Main screw for a hand book press. All heights are from its lowest point.

Its lower end turns in a ball seat of 12 mm radius with a 20.4 mm bore above. A ring in two halves, 16.5 mm bore and 5 mm thick, carries the platen; its underside is at 8.5 mm. A collar with a 21.2 mm bore sits from 11 to 26 mm and slides 5 mm higher while the ring is fitted.

The fixed nut is 56 mm long with a 21.4 mm bore and a right-hand square thread, 26 x 8 mm. Its underside lies anywhere from 25 to 95.5 mm. The screw enters it from above. The frame reaches up to 200 mm at the lowest position.

The handle sits at 224 mm, is 38 mm high and has a 16 mm square hole. An M10 x 1 cap nut, tapped 12.5 mm deep, holds it down.

Loads: 70 N m, 20 kN push, 21 kN pull, and 7 kN on a book 30 mm off centre. 1,000 a year.

Since it enters the nut from above, everything below the thread must pass a 21.4 mm bore. The foot is 20 mm with a ball face of 12 mm radius, and the shank 20.5 mm. Between them a 16 mm neck, 5.2 mm long, takes the split ring. It leaves a 2 mm shoulder of about 97 mm², so the 21 kN pull gives some 215 MPa.

The thread starts at 36 mm, above the raised collar, and runs beyond the 151.5 mm that the nut reaches. The neck is the thinnest section in the load path and sees 104 MPa at 21 kN. The off-centre book is the hard case: 210 N m in the shank gives about 270 MPa, near the yield of C45, so users must centre their work.

A 26 mm shoulder carries the handle at 224 mm. The square above is 15.9 mm and 35 mm long, shorter than the handle, so the cap nut clamps the handle itself. All of it is turned from C45 bar, the square milled, then blackened.

CAD program (CadQuery, mm):

```python
"""Screw."""

from math import asin, cos, sin
import cadquery as cq

THREAD_D = 26
ROOT_D = 21
LEAD = 8
GROOVE = 4.15
FOOT_D, FOOT_R, FOOT_H = 20, 12, 8.5
SPLIT_T = 5
NECK_D, NECK_L = 16, SPLIT_T + 0.2
SHANK_D, THREAD_Z0, THREAD_Z1, SHOULDER_Z, HANDLE_Z, GROOVE_Z = 20.5, 36, 207, 217, 224, 36.5
SQUARE = 16
SQUARE_PLAY = 0.1
SQUARE_L = 35
SQUARE_LEAD_IN = 3.5
TIP_D = 10
TIP_L = 13
TIP_CORE = 8.5
THREAD_RELIEF = 2.65


def dome(diameter):
    """The arc of the foot's ball face, from its pole out to that diameter."""
    edge = asin(diameter / 2 / FOOT_R)
    return [(FOOT_R * sin(a), FOOT_R * (1 - cos(a))) for a in (0, edge / 2, edge)]


def thread_grooves(inner, outer, z0, z1):
    """The square groove of a right-hand thread, turn by turn; it crosses +x at z0."""
    radius = (inner + outer) / 4
    helix = cq.Wire.makeHelix(LEAD, LEAD, radius)
    turn = (
        cq.Workplane("XZ")
        .moveTo(radius, 0)
        .rect((outer - inner) / 2, GROOVE)
        .sweep(helix, isFrenet=True)
        .val()
    )
    turns = [turn.moved(cq.Location((0, 0, z0 + k * LEAD))) for k in range(round((z1 - z0) / LEAD))]
    return cq.Workplane("XY").newObject(turns)


def screw_blank():
    """Foot, neck, shank, thread, run-out, shoulder, square and threaded tip."""
    neck, top = FOOT_H + NECK_L, HANDLE_Z + SQUARE_L
    pole, middle, rim = dome(FOOT_D)
    corners = [
        (FOOT_D / 2, FOOT_H), (NECK_D / 2, FOOT_H), (NECK_D / 2, neck), (SHANK_D / 2, neck),
        (SHANK_D / 2, THREAD_Z0 - 1), (THREAD_D / 2, THREAD_Z0 + 1),
        (THREAD_D / 2, THREAD_Z1 - 1), (SHANK_D / 2, THREAD_Z1 + 1),
        (SHANK_D / 2, SHOULDER_Z), (THREAD_D / 2, SHOULDER_Z), (THREAD_D / 2, HANDLE_Z), (ROOT_D / 2, HANDLE_Z),
        (ROOT_D / 2, top - SQUARE_LEAD_IN), (ROOT_D / 2 - SQUARE_LEAD_IN, top),
        (TIP_CORE / 2, top), (TIP_CORE / 2, top + THREAD_RELIEF),
        (TIP_D / 2, top + THREAD_RELIEF), (TIP_D / 2, top + TIP_L - 1), (TIP_D / 2 - 1, top + TIP_L),
        (0, top + TIP_L),
    ]
    return (
        cq.Workplane("XZ")
        .moveTo(*pole)
        .threePointArc(middle, rim)
        .polyline(corners, includeCurrent=True)
        .close()
        .revolve(360, (0, 0), (0, 1))
    )


around_square = (
    cq.Workplane("XY", origin=(0, 0, HANDLE_Z))
    .circle(THREAD_D)
    .rect(SQUARE - SQUARE_PLAY, SQUARE - SQUARE_PLAY)
    .extrude(SQUARE_L)
)

result = (
    screw_blank()
    .cut(thread_grooves(ROOT_D, THREAD_D + 1, GROOVE_Z - LEAD, THREAD_Z1 + LEAD / 2))
    .cut(around_square)
)
```
